The rear edge of a road case's lid needs a finished metal edge that also carries the hinge. The lid panel is 9 to 9.5 mm thick over its laminate and the lid is 1280 mm wide. Across a 1 mm gap lies the roof's edge profile, with a groove 9 wide and 4.5 deep; when shut, the two edges should keep each other from shifting up or down. A piano hinge lies on top, with eleven 4.2 mm holes at 112 mm pitch about the middle, 17 mm from the edge. Corner braces have a hole 40 mm in from each end on the same line. At both ends the edge turns down into 12 mm thick side profiles. With one lid stay working, the hinge pulls on this edge with about 320 N. We need 150 a year.

A constant section with holes is a job for extruded 6063, sawn, drilled in a jig and anodised.

The section is a channel 12 mm thick and 26 mm deep, pressed over the panel's edge. Its legs are 1.25 mm thick at the root and 1.5 near the mouth, less 0.2 at three fine grooves. The legs lean in by 0.25 mm each and have a lead-in at the mouth, so they just touch a 9 mm panel, and spring over one of 9.5 and grip it. On the back stands a hollow tongue, 3.5 high, 7.6 wide at its root and 6 at its tip. Across the gap it enters the roof's groove by 2.5 mm.

The thirteen 4.2 mm holes go through both legs, so each rivet clamps hinge or brace, profile and panel together. Shared evenly, 320 N would be 29 N on each of the eleven hinge rivets, but a single stay pushes at one end of the lid, so the rivets near it take several times that. Even all 320 N on one 4 mm rivet would press on the top leg, 1.4 mm thick there, with only 320 / (4 x 1.4) = 57 MPa, a third of the yield strength of 6063 in temper T6, about 170 MPa. The ends are mitred at 45 degrees to meet the side profiles.

CAD program (OpenSCAD, mm):

```openscad
/*
Lid hinge closure.

The bar stands on end: z runs along the lid's edge from one end, +x is the lid's top,
y = 0 is the edge itself, and the tongue points to -y.
*/

$fn = 96;

PLY = 9;
SKIN = 1.5;  // thickness of the web, and of the legs near their mouth
RIVET_HOLE = 4.2;
WIDTH = 1280;
HALF = PLY / 2 + SKIN;  // half the thickness of a closure profile
LEG = 26;
TONGUE = 3.5;
LINE = 17;
// the closure's legs lean in, and spring over panels up to 9.5 thick
TOE = 0.25;
LEAD_IN = [0.5, 2];
BRACE_RIVET = 40;
LID_HINGE_PITCH = 112;

function row(count, pitch, middle = 0) =
    [for (i = [0 : count - 1]) middle + (i - (count - 1) / 2) * pitch];

LID_LEAF_HOLES = row(11, LID_HINGE_PITCH, WIDTH / 2);
LID_TAB_RIVETS = [BRACE_RIVET, WIDTH - BRACE_RIVET];

function mirrored(half) =
    concat(half, [for (i = [len(half) - 1 : -1 : 0]) [-half[i][0], half[i][1]]]);

RIBS = [
    for (y = [7, 11, 22], d = [[0, -0.9], [0.2, 0], [0, 0.9]])
        [HALF - d[0], y + d[1]]
];
CHANNEL = concat(
    [[HALF, 0]],
    RIBS,
    [[HALF, LEG], [PLY / 2 + LEAD_IN[0], LEG], [PLY / 2, LEG - LEAD_IN[1]]]
);
TONGUED = mirrored(concat(
    [[3, -TONGUE], [3.8, 0]],
    CHANNEL,
    [[PLY / 2 + TOE, SKIN], [2.6, SKIN], [1.8, SKIN - TONGUE]]
));

// side view of the bar, mitred at 45 degrees at both ends
module mitres() {
    rotate([90, 0, 0])
        linear_extrude(height = 2 * (LEG + TONGUE), center = true)
            polygon([
                [-2 * HALF, 3 * HALF],
                [2 * HALF, -HALF],
                [2 * HALF, WIDTH + HALF],
                [-2 * HALF, WIDTH - 3 * HALF]
            ]);
}

// rivet holes through both legs
module holes() {
    for (z = concat(LID_TAB_RIVETS, LID_LEAF_HOLES))
        translate([0, LINE, z])
            rotate([0, 90, 0])
                cylinder(h = 4 * HALF, d = RIVET_HOLE, center = true);
}

difference() {
    intersection() {
        translate([0, 0, -HALF])
            linear_extrude(height = WIDTH + 2 * HALF)
                polygon(TONGUED);
        mitres();
    }
    holes();
}
```
